This is the fixed, hollow post on which a robot's water cannon pans. Heights are from the deck's top.

- Water passes up through it: 65 bore, 12 bar.
- Foot: six M8 screws on a 150 circle, on a 1 mm gasket. The deck's hole is 86.5, down to −16. Below it is a socket of 75.3 bore with its floor at −25.5, sealed by a 70 × 3 O-ring.
- Two 75 × 95 × 10 bearings, inner ring 84 outside, at 19 to 29 and 69 to 79. A 2.5 thick retaining ring above them seats at 72 diameter.
- A worm wheel of 75 bore, centred at 55, with an 8 × 5 × 28 key; 49 N m peak.
- The turning pipe seals at 87 to 97 in a 75.3 bore, with another 70 × 3 O-ring.
- The turning housing begins at 16. Its two stop screws hang to 11, on a 120 circle. They meet a fixed one that stands aft, midway between two of the foot's screws.
- Jet recoil: 1.8 kN, 178 up.
- 200 a year.

A 170 flange on a 75 tube, 119 long, would turn 21 kg of bar into a part of about 2.5 kg. It is therefore investment-cast in 304 with stock all over, then turned. Both bearing seats are cut in one chucking.

The flange is 9 thick and ends at 10, under the housing's stop screws. One M5 hole on the 120 circle takes the fixed stop. An 86 pilot centres the post in the deck. Its nose ends at −24, 1.5 above the socket's floor, so the foot seats on its gasket and not in the socket.

An 83 shoulder carries the lower bearing's inner ring. Above it one diameter of 75 serves bearings, wheel and seal, with a keyseat 3 deep and a groove for the retaining ring.

The recoil bends it at the lower bearing with 1.8 kN × 154 mm = 277 N m, about 15 MPa. At 12 bar the water lifts the turning pipe with 5.3 kN, 7 MPa in the wall at the ring's groove.

CAD program (FreeCAD, mm):

```python
"""Pan spigot. z = 0 is the worm wheel's middle, 55 above the deck's top."""

import math
import FreeCAD as App
import Part
from FreeCAD import Vector

EDGE = 0.5  # lead-in on turned ends, bores and shoulders
CLEAR = {3: 3.4, 4: 4.5, 5: 5.5, 6: 6.6, 8: 9, 10: 11, 12: 13.5}
K6 = 0.01


def polar(at, length, angle):
    return at[0] + length * math.cos(math.radians(angle)), at[1] + length * math.sin(math.radians(angle))


def circle_of(pcd, count, start=0):
    return [polar((0, 0), pcd / 2, start + 360 * k / count) for k in range(count)]


FRAME_T = 8
GASKET_T = 2
DECK_T = 6
THIN_GASKET_T = 1
B6815 = (75, 84, 95, 10)
BORE = 65
FOOT_D = 170
FOOT_T = 10
FOOT_PCD = 150
FOOT_PILOT = 86
FOOT_NOSE, FOOT_SEAL, FOOT_FLOAT = 8, 4.5, 1.5  # from the lower end of the deck's hole: the nose's end and its O-ring below it, the pilot's end above it
GLAND_DEPTH = 2.4
GLAND_W = 4
PAN = 30
GEAR_Z = 55
GEAR_HALF = 27
GEAR_PCD = 120
WHEEL_HUB = (-26, 14)  # the worm wheel with its spacers, between the two swivel bearings
SWIVEL_KEY = (8, 5, 28, 3)  # DIN 6885-3 A 8 x 5 x 28, 3 deep in the spigot
CLIP_T = 2.5
CLIP_GROOVE = 72
RISER_SOCKET = 15


def half_section(points):
    """Half section of a turned piece from (diameter, z), anticlockwise. A third figure is the corner's lead-in."""
    ring, out = [Vector(p[0] / 2, 0, p[1]) for p in points], []
    for point, before, here, after in zip(points, ring[-1:] + ring[:-1], ring, ring[1:] + ring[:1]):
        if len(point) > 2:
            out += [here + (v - here).normalize() * point[2] for v in (before, after)]
        else:
            out.append(here)
    return Part.Face(Part.makePolygon(out + out[:1]))


def gland(d, z, depth=GLAND_DEPTH, width=GLAND_W):
    """The points of an O-ring groove in a shaft of diameter d, centred at z."""
    return groove(d, d - 2 * depth, z - width / 2, z + width / 2)


def groove(d, root, z0, z1):
    return [(d, z0), (root, z0), (root, z1), (d, z1)]


def drill(piece, d, points):
    """Holes through the piece, along z."""
    return piece.cut([Part.makeCylinder(d / 2, 2000, Vector(x, y, -1000)) for x, y in points])


def keyseat(d, z, key):
    """The floor of a key's seat in a shaft, on its +x side."""
    x, r, h = d / 2 - key[3], key[0] / 2, (key[2] - key[0]) / 2
    a, b = Vector(x, -r, z - h), Vector(x, r, z - h)
    c, e = Vector(x, r, z + h), Vector(x, -r, z + h)
    return Part.Face(Part.Wire([
        Part.Arc(a, Vector(x, 0, z - h - r), b).toShape(),
        Part.LineSegment(b, c).toShape(),
        Part.Arc(c, Vector(x, 0, z + h + r), e).toShape(),
        Part.LineSegment(e, a).toShape(),
    ]))


def swivel_seats():
    return WHEEL_HUB[0] - B6815[3], WHEEL_HUB[1]


FOOT_STOP = circle_of(GEAR_PCD, 1, -PAN)


def pan_spigot_section():
    d, foot, shoulder = B6815[0] + K6, -GEAR_Z, swivel_seats()[0]
    frame, clip, top = foot - DECK_T - GASKET_T - FRAME_T, WHEEL_HUB[1] + B6815[3], GEAR_HALF + RISER_SOCKET - 2
    nose = [(d, frame - FOOT_NOSE, EDGE), *gland(d, frame - FOOT_SEAL), (d, frame + FOOT_FLOAT), (FOOT_PILOT, frame + FOOT_FLOAT, EDGE)]
    flange = [(FOOT_PILOT, foot + THIN_GASKET_T), (FOOT_D, foot + THIN_GASKET_T, EDGE), (FOOT_D, foot + FOOT_T, EDGE), (83, foot + FOOT_T)]
    journal = [(83, shoulder, EDGE), (d, shoulder), *groove(d, CLIP_GROOVE, clip, clip + CLIP_T + 0.15), *gland(d, top - 5), (d, top, EDGE)]
    return half_section([(BORE, frame - FOOT_NOSE, EDGE), *nose, *flange, *journal, (BORE, top, EDGE)])


part = pan_spigot_section().revolve(Vector(0, 0, 0), Vector(0, 0, 1), 360)
part = part.cut(keyseat(B6815[0], 0, SWIVEL_KEY).extrude(Vector(SWIVEL_KEY[1], 0, 0)))
part = drill(part, CLEAR[8], circle_of(FOOT_PCD, 6))
part = drill(part, 5, FOOT_STOP)

result = part.removeSplitter()
Part.show(result)
```
